- Holds a small motor and the lower bearing of a rotor shaft side by side, so that their gears mesh, inside the arm of a toy quadcopter.
- Datum: rotor axis, at the lower rim of the gearbox cover; x toward the motor.
- Motor: 8.5 x 20, front face at z 3.3, axis at x 13.26 within 0.1. It enters from below with a 5.4 mm pinion already on its shaft, and gives off up to 2 W.
- Bearing: bush 4 outside, 2 long, lower face at z -8.1; landings push it down. The shaft, 1.96 across, goes through it and reaches z -8.95 at its lowest.
- Cover: bore 24.0 at its rim, to be centred; it also presses down at z 4.1 round the motor.
- Body: four ledges at z -0.9, 10.5 to 14 from the rotor axis; screw boss 5.2 across at x -14.6; free radius 13.1 at the rim, 7 below it down to z -11; round the motor 5.6 below the rim, and 5.27 from there up to z 4.1.
- Gear wheel above z 4.8.
- 400,000 a year.

Centre distance decides whether the gears run, so both seats belong in one piece. I mould it in PA6, which stands the motor's heat better than ABS.

A 0.9 mm plate rests on the body's ledges. The motor's sleeve grips 9.8 mm of its length with three ribs that reach in to 8.3 mm; they crush and hold it straight in a bore that needs draft. A lip stops the motor at z 3.3, and its 5.9 mm hole lets the pinion through. The sleeve ends at z 4.1, where the cover clamps it.

The bush drops in from above between six crush ribs and lands on a 0.9 mm floor, which takes the landing loads. As the two seats are cored from opposite sides, no slides are needed.

A ring 1.4 mm high with four ribs centres the cover. A notch round the screw boss stops the piece turning, and four 5.8 mm holes let air past.

The part in build123d (millimetres):

```python
"""Motor carrier."""

import math
from build123d import *

WALL = 0.9
CRUSH, CRUSH_RIB_R, RIB_GAP = 0.2, 0.4, 0.03  # press fits on ribs: interference on the diameter, a rib's radius, the gap beside it
BELOW = (Align.CENTER, Align.CENTER, Align.MAX)
ABOVE = (Align.CENTER, Align.CENTER, Align.MIN)
SINK_BOSS_D = 5.4
MODULE = 0.4
WHEEL_TEETH = 55
PINION_TEETH = 11
SPREAD = 0.06
MOTOR_X = MODULE * (WHEEL_TEETH + PINION_TEETH) / 2 + SPREAD  # the mesh stays free at 0.1 less and in contact at 0.1 more
COVER_R = 13
COVER_WALL = 1
POD_SCREW_X = -14.6
MOTOR_D = 8.5
MOTOR_Z = 3.3
SLEEVE_R, SLEEVE_Z, SLEEVE_TOP, SLEEVE_LIP_R = 5.15, -6.5, 4.1, 2.95
CARRIER_R = 12.9
CARRIER_SPIGOT = 1.4
BUSH_D = 4
BUSH_L = 2
BUSH_BOSS_D = 5.9
LOW_BUSH_Z = -8.1


def post(d, z0, z1, taper=1):
    """A round boss or core pin, d across at z1 and wider toward z0."""
    with BuildPart() as body:
        with BuildSketch(Plane.XY.offset(z1)):
            Circle(d / 2)
        extrude(amount=z0 - z1, taper=-taper)
    return body.part


def turned(profile):
    """A body of revolution about z from (radius, z) corners."""
    with BuildPart() as body:
        with BuildSketch(Plane.XZ):
            Polygon(*profile, align=None)
        revolve(axis=Axis.Z)
    return body.part


def crush_ribs(mate_d, root_z, mouth_z, count, in_bore=True):
    """Ribs that grip a bore or pin of mate_d, each with a lead-in at the mouth."""
    r, lead = CRUSH_RIB_R, math.copysign(0.5, root_z - mouth_z)
    with BuildPart() as ribs:
        with PolarLocations(mate_d / 2 + (r - CRUSH / 2) * (1 if in_bore else -1), count, 180 / count):
            add(turned([(0, root_z), (r, root_z), (r, mouth_z + lead), (r / 2, mouth_z), (0, mouth_z)]))
    return ribs.part


spigot, seat, bore = COVER_R - COVER_WALL - 0.18, BUSH_D / 2 + RIB_GAP, MOTOR_D / 2 + RIB_GAP
floor, tube = LOW_BUSH_Z - WALL, BUSH_BOSS_D / 2
with BuildPart() as carrier:
    add(turned([(0, -WALL), (CARRIER_R, -WALL), (CARRIER_R, 0), (spigot, 0), (spigot - 0.05, CARRIER_SPIGOT - 0.3), (spigot - 0.3, CARRIER_SPIGOT),
                (spigot - WALL, CARRIER_SPIGOT), (spigot - WALL - 0.05, 0), (0, 0)]))
    add(crush_ribs(2 * (COVER_R - COVER_WALL - RIB_GAP), 0, CARRIER_SPIGOT - 0.2, 4, in_bore=False))  # these centre the cover, and with it the mesh
    with BuildSketch():  # cooling air passes here
        with Locations(*[Rot(0, 0, a) * Pos(7.1, 0) for a in (72, 144, 216, 288)]):
            Circle(2.9)
    extrude(amount=-WALL, mode=Mode.SUBTRACT)
    add(post(2 * tube, -WALL / 2, floor))
    with Locations((MOTOR_X, 0)):
        add(turned([(0, SLEEVE_Z), (SLEEVE_R - 0.02, SLEEVE_Z), (SLEEVE_R + 0.08, -WALL / 2), (SLEEVE_R, SLEEVE_TOP), (0, SLEEVE_TOP)]))
        add(turned([(0, SLEEVE_Z), (bore + 0.11, SLEEVE_Z), (bore, MOTOR_Z), (SLEEVE_LIP_R, MOTOR_Z), (SLEEVE_LIP_R, SLEEVE_TOP), (0, SLEEVE_TOP)]), mode=Mode.SUBTRACT)
        add(crush_ribs(MOTOR_D, MOTOR_Z, SLEEVE_Z, 3))  # they hold the motor straight in the drafted bore
    add(turned([(0, floor), (1.3, floor), (1.3, LOW_BUSH_Z), (seat, LOW_BUSH_Z), (seat, LOW_BUSH_Z + BUSH_L), (seat + 0.07, LOW_BUSH_Z + BUSH_L + 0.3),
                (seat + 0.13, -0.3), (seat + 0.4, 0), (0, 0)]), mode=Mode.SUBTRACT)
    add(crush_ribs(BUSH_D, LOW_BUSH_Z, LOW_BUSH_Z + BUSH_L + 0.3, 6))
    with Locations((POD_SCREW_X, 0)):  # the pod's screw boss clocks it
        Cylinder(SINK_BOSS_D / 2 + 0.05, 2 * WALL, align=BELOW, mode=Mode.SUBTRACT)
        Box(8, SINK_BOSS_D + 0.2, 2 * WALL, align=ABOVE, mode=Mode.SUBTRACT)

result = carrier.part
```
